Output spindle of a small gearbox; it turns a plastic lever ±40°.

Distances in mm from the spindle's front end:

- 0 to 2.1: front bush, bore 8.
- 2.2 to 4.7: output gear, bore 7.00, must be fixed to carry 0.21 N m.
- 4.9 to 10.7: an idling gear, bore 3.0, needs 0.1 of float each way.
- 10.8 to 12.5: rear bush, bore 2.
- 12.5 to 14.5: angle sensor, D-shaped hole 2 x 1.5.
- From the front, the lever's hexagon enters: 5.03 across flats, 3.6 long. Its M2 screw has a 2.5 shoulder that must seat on this part 3.8 in, with 2.5 of thread beyond.

Load: 10 N across the axis, 14.3 ahead of the front end and 20.8 off the axis; the output gear adds up to 29 N.

Greased, indoors. 60,000 a year.

The bores shrink toward the rear, so the spindle is a row of falling steps and every piece behind the front bush slides on from that end. That shape, with a hexagon socket in its thick end, suits cold heading in C10C. It is then drilled, tapped and ground.

Ground diameters are 7.96 for the front bush, 7.03 for the output gear, 2.94 for the idler and 1.96 for the rear bush. The 0.03 mm of interference fixes the output gear without a key.

The socket is 5 mm across flats and 3.8 mm deep; its floor is the seat for the screw's shoulder. The M2 thread beyond runs into the thin step and hollows it, which makes the weakest section. There the rear bush's 21 N acts at 6.85 mm: 144 N mm on 1.96 mm³, or 73 MPa, which is low for steel.

A flat on the tail, 0.5 mm from the axis, turns the sensor.

The part in CadQuery (millimetres):

```python
"""Spindle; z points to the rear, and z = 0 lies 4.8 behind the front end."""

import math
import cadquery as cq

LEAD_IN = 0.3
DRIVE_HEX, DRIVE_HEX_L = 5, 3.8
LEVER_SCREW_D = 2
SPINDLE_FRONT, SPINDLE_SHOULDER, SPINDLE_END = -4.8, 5.9, 9.9
SECTOR_AT = -2.6
SECOND_AT = 0.1
END_FLOAT = 0.1  # the idling gear's, each way
JOURNAL_D, SEAT_D, AXLE_D, TAIL_D = 8, 7, 3, 2  # the spindle's steps
TAIL_FLAT = 0.5  # from the axis; it turns the angle sensor
THREAD_DEPTH, TAP_DRILL_D, TAP_DRILL_DEPTH = 3.4, 1.6, 4.1  # M2, from the socket's floor
RUNNING_PLAY = 0.04
SECTOR_FIT = 0.03
GEAR_PLAY = 0.06
CASE_DEPTH = 6.4
BACK_T = 1.3
BACK = CASE_DEPTH + BACK_T  # the sensor's seat, where the flat begins


def tan(degrees):
    return math.tan(math.radians(degrees))


def hexagon(workplane, across_flats):
    return workplane.polygon(6, across_flats / math.cos(math.radians(30)))


SEAT_END = SECOND_AT - END_FLOAT
SOCKET_FLOOR = SPINDLE_FRONT + DRIVE_HEX_L

spindle = (
    cq.Workplane("XY", origin=(0, 0, SPINDLE_FRONT))
    .circle((JOURNAL_D - RUNNING_PLAY) / 2)
    .extrude(SECTOR_AT - SPINDLE_FRONT)
    .faces("<Z").edges().chamfer(LEAD_IN)
    .faces(">Z").workplane()
    .circle((SEAT_D + SECTOR_FIT) / 2)
    .extrude(SEAT_END - SECTOR_AT)
    .faces(">Z").edges().chamfer(LEAD_IN)
    .faces(">Z").workplane()
    .circle((AXLE_D - GEAR_PLAY) / 2)
    .extrude(SPINDLE_SHOULDER - SEAT_END)
    .faces(">Z").workplane()
    .circle((TAIL_D - RUNNING_PLAY) / 2)
    .extrude(SPINDLE_END - SPINDLE_SHOULDER)
    .faces(">Z").edges().chamfer(LEAD_IN)
)

socket = hexagon(cq.Workplane("XY", origin=(0, 0, SPINDLE_FRONT)), DRIVE_HEX).extrude(DRIVE_HEX_L)
thread = (
    cq.Workplane("XY", origin=(0, 0, SOCKET_FLOOR))
    .circle(LEVER_SCREW_D / 2)
    .extrude(THREAD_DEPTH)
)
tap_drill = (
    cq.Workplane("XZ", origin=(0, 0, SOCKET_FLOOR))
    .polyline([
        (0, 0),
        (TAP_DRILL_D / 2, 0),
        (TAP_DRILL_D / 2, TAP_DRILL_DEPTH),
        (0, TAP_DRILL_DEPTH + TAP_DRILL_D / 2 / tan(59)),
    ])
    .close()
    .revolve(360, (0, 0, 0), (0, 1, 0))
)
flat = (
    cq.Workplane("XY", origin=(0, TAIL_FLAT + TAIL_D / 2, BACK))
    .rect(TAIL_D, TAIL_D)
    .extrude(SPINDLE_END - BACK)
)

result = spindle.cut(socket).cut(thread).cut(tap_drill).cut(flat)
```
